The deck of a small two-wheel balancing robot lies on the flat flanges of two motor brackets and carries the customer's electronics on four M3 screws, 17 mm across by 50 mm along the axle, centred. Each flange is 28 mm wide and holds four upright M3 screws, 17 mm across, at 49 and 63.5 mm from the robot's middle; their ends stand 5.4 mm above the flange and must fill nuts 2.4 mm high, and the brackets' outer faces are 75 mm from the middle, with the tyres beginning about 6 mm further out. Someone may press on the middle with 50 N while the wheels support the robot 97.5 mm to either side; 3,000 are needed a year, for dry use.

The screws settle the thickness: 5.4 mm less a 2.4 mm nut leaves 3 mm. A flat part with round holes is laser cut from 5052-H32 sheet, then tumbled and anodised black.

It is 28 mm wide like the flanges, and 150 mm long, so that it ends level with the brackets' faces and stays clear of the tyres. With 50 N in the middle it sees 25 × 97.5 / (28 × 3² / 6) = 58 MPa, well under the sheet's yield of at least 160.

The eight bracket holes are 3.6 mm, which leaves each bracket 0.3 mm each way to line up the two axles. The four holes for the electronics need no such play and are 3.4 mm. The corners are rounded to 2 mm.

The model, in OpenSCAD:

```openscad
// Plate.

$fn = 96;

SHEET = 3;
PLATE_L = 150;
PLATE_W = 28;
PLATE_CORNER = 2;
BOLT_X = 8.5;
BOLT_YS = [49, 63.5];
DECK_Y = 25;
M3_CLEAR = 3.4;
BOLT_HOLE = 3.6;
BRACKET_BOLTS = [for (y = BOLT_YS, x = [-BOLT_X, BOLT_X]) [x, y]];
PLATE_BOLTS = [for (s = [-1, 1], p = BRACKET_BOLTS) [p[0], s * p[1]]];
DECK_HOLES = [for (y = [-DECK_Y, DECK_Y], x = [-BOLT_X, BOLT_X]) [x, y]];

module rounded_rectangle(w, l, r) {
    offset(r = r)
        square([w - 2 * r, l - 2 * r], center = true);
}

module holes(places, d) {
    for (p = places)
        translate(p)
            circle(d = d);
}

linear_extrude(height = SHEET)
    difference() {
        rounded_rectangle(PLATE_W, PLATE_L, PLATE_CORNER);
        holes(PLATE_BOLTS, BOLT_HOLE);
        holes(DECK_HOLES, M3_CLEAR);
    }
```
